Two upright cage plates of a light quadcopter frame need a spacer low down, at three places along the frame.

- The plates are 2 mm thick, with inner faces 29 mm apart. An M3 × 8 button screw enters from each side.
- The same spacer passes through two soft eyes, each 4.5 mm wide with a 4.4 mm bore. Their outer faces lie 0.2 mm inside the cage plates. It must keep the eyes filled and be gripped by them.
- It is pushed in by hand from one side.
- The screws are removed and refitted often, by trainees.
- Every gram counts, and 900 are needed a year.

The screws should clamp plate against metal. A spacer that ended between the eyes would leave soft material in the clamp, and the screws would work loose. So it runs the full 29 mm and passes through both eyes, with 19.6 mm showing between them.

At 4.6 mm diameter it is 0.2 mm larger than the bores, enough to be held, and leaves 0.8 mm of wall outside the M3 thread. A 0.3 mm chamfer at each end leads it into the eyes.

It is turned from 6061-T6 bar, which is light and takes repeated screwing better than a plastic spacer. An 8 mm screw goes 6 mm deep past the plate; the threads are 8 mm deep in 10 mm holes, so the screw never bottoms, and 9 mm in the middle stays solid.

The model, in OpenSCAD:

```openscad
// Cross standoff.

$fn = 96;

M3 = 3;
M3_CORE = 2.5;
CAGE_W = 29;
STANDOFF_D = 4.6;
STANDOFF_CHAMFER = 0.3;
THREAD_MOUTH = 3.2;
THREAD_DEPTH = 8;
DRILL_DEPTH = 10;
diameter = STANDOFF_D;
length = CAGE_W;
eps = 0.01;

module bar() {
    r = diameter / 2;
    c = STANDOFF_CHAMFER;
    rotate_extrude()
        polygon([
            [0, 0], [r - c, 0], [r, c],
            [r, length - c], [r - c, length], [0, length]
        ]);
}

// Threaded hole with a 90 degree countersink, going down from z = 0
module threaded_hole() {
    rotate_extrude()
        polygon([
            [0, -DRILL_DEPTH],
            [M3_CORE / 2, -DRILL_DEPTH],
            [M3_CORE / 2, -THREAD_DEPTH],
            [M3 / 2, -THREAD_DEPTH],
            [M3 / 2, -(THREAD_MOUTH - M3) / 2],
            [THREAD_MOUTH / 2 + eps, eps],
            [0, eps]
        ]);
}

difference() {
    bar();
    translate([0, 0, length]) threaded_hole();
    mirror([0, 0, 1]) threaded_hole();
}
```
